A drone's landing leg and the cross tube that carries its batteries and cargo meet here. Join them. Datum: the point where the two axes cross.

The leg is a carbon tube, 28 × 1.5, that runs through and leans 20° from upright, its foot outward. The cross tube, 25 × 1.5, is level, comes from the inner side and ends 23 short of the datum. Both may be drilled. The battery box begins 93 inward.

In the hardest climb the cross tube presses down with 380 N. On the ground the splayed legs pull outward on it with about 120 N, and with several times that in a 1 m/s landing. Thin carbon walls must not be crushed at a point. Wet grass, rain, -10 to +40 °C. 400 a year.

Two thin sleeves that meet at 70° are awkward to mill from solid, and at 400 a year a wax tool is affordable. So the tee is investment-cast in A356 with 2.6 walls, and its seats are bored: 28.2 for the leg and 25.2 for the cross tube.

The leg's sleeve is 74 long, which spreads the cross tube's bending over the carbon. The other socket reaches 62 inward, clear of the box, and narrows to 22 at its bottom, where the tube stops.

A 1.5 slit runs along the inner side through both sleeves, and four M3 screws in cast ears draw it shut. That grips the tubes all round.

Friction alone should not carry cargo, so 4 mm holes take two pins through each tube: 50 apart on the leg and 17 apart on the cross tube.

The part in CadQuery (millimetres):

```python
"""Brace tee. Wraps round the leg, and is slit through the cross tube's socket. Packs and cargo hang on it, and it ties the legs together."""

import math
import cadquery as cq

CLEAR = {2.5: 2.9, 3: 3.4, 4: 4.5, 5: 5.5, 6: 6.6, 8: 8.4}  # clearance holes
LEAD_IN = 0.4
CROSS_PIN_D = 4
LEG_D = 28
SKID_D = 25
GEAR_WALL = 1.5
SPLAY = 20
BRACE_STOP = 23
SOCKET_L = 66
TEE_WALL, TEE_PLAY, TEE_SLIT, TEE_EAR_D, TEE_EAR_L, TEE_SPOT_D = 2.6, 0.2, 1.5, 8, 10, 7
BRACE_TEE_UP, BRACE_TEE_DOWN, BRACE_TEE_L, BRACE_TEE_EARS = 40, 34, 62, [(-57, 19.5), (-57, -19.5), (-30, 21), (-15, -20.5)]
TEE_LEG_PINS = (-28, 22)
TEE_TUBE_PINS = (35, 52)


def down_leg(s):
    return cq.Vector(0, s * math.sin(math.radians(SPLAY)), -s * math.cos(math.radians(SPLAY)))


def mouth(d, at, inward, size=LEAD_IN):
    """The lead-in chamfer of a bore."""
    return cq.Solid.makeCone(d / 2 + size, d / 2, size, cq.Vector(at), cq.Vector(inward))


LEG = cq.Plane(origin=(0, 0, 0), xDir=(1, 0, 0), normal=down_leg(-1))  # the leg runs down along -z of this

leg_bore, tube_bore = LEG_D + TEE_PLAY, SKID_D + TEE_PLAY
leg_od, tube_od = leg_bore + 2 * TEE_WALL, tube_bore + 2 * TEE_WALL

# sleeves round the leg and the cross tube
leg_sleeve = cq.Workplane(LEG).workplane(offset=-BRACE_TEE_DOWN).circle(leg_od / 2).extrude(BRACE_TEE_UP + BRACE_TEE_DOWN)
tube_sleeve = cq.Workplane("XZ").circle(tube_od / 2).extrude(BRACE_TEE_L)

# clamping ears
ears = (
    cq.Workplane("YZ")
    .pushPoints(BRACE_TEE_EARS)
    .circle(TEE_EAR_D / 2)
    .extrude(TEE_EAR_L / 2, both=True)
    .pushPoints([(y, z - math.copysign(TEE_EAR_D / 2, z)) for y, z in BRACE_TEE_EARS])
    .rect(TEE_EAR_D, TEE_EAR_D)
    .extrude(TEE_EAR_L / 2, both=True)
)
tee = leg_sleeve.union(tube_sleeve).union(ears)

# seats, with a stop for the cross tube
tee = (
    tee.cut(cq.Workplane(LEG).circle(leg_bore / 2).extrude(SOCKET_L, both=True))
    .cut(cq.Workplane("XZ").workplane(offset=BRACE_STOP).circle(tube_bore / 2).extrude(BRACE_TEE_L - BRACE_STOP))
    .cut(cq.Workplane("XZ").circle(SKID_D / 2 - GEAR_WALL).extrude(BRACE_STOP))
)

# spot faces on both sides of the ears
for s in (-1, 1):
    tee = tee.cut(
        cq.Workplane("YZ")
        .workplane(offset=s * TEE_EAR_L / 2)
        .pushPoints(BRACE_TEE_EARS)
        .circle(TEE_SPOT_D / 2)
        .extrude(s * (LEG_D - TEE_EAR_L / 2))
    )

# slit
tee = tee.cut(cq.Workplane(LEG).center(0, -50).box(TEE_SLIT, 100, 200))

# lead-ins
tee = tee.cut(mouth(leg_bore, down_leg(-BRACE_TEE_UP), down_leg(1)))
tee = tee.cut(mouth(tube_bore, (0, -BRACE_TEE_L, 0), (0, 1, 0)))

# cross holes for the pins and the ear screws
TEE_PINS = [(down_leg(s).y, down_leg(s).z) for s in TEE_LEG_PINS] + [(-y, 0) for y in TEE_TUBE_PINS]
tee = tee.cut(cq.Workplane("YZ").pushPoints(TEE_PINS).circle(CROSS_PIN_D / 2).extrude(LEG_D, both=True))
tee = tee.cut(cq.Workplane("YZ").pushPoints(BRACE_TEE_EARS).circle(CLEAR[3] / 2).extrude(LEG_D, both=True))

result = tee
```
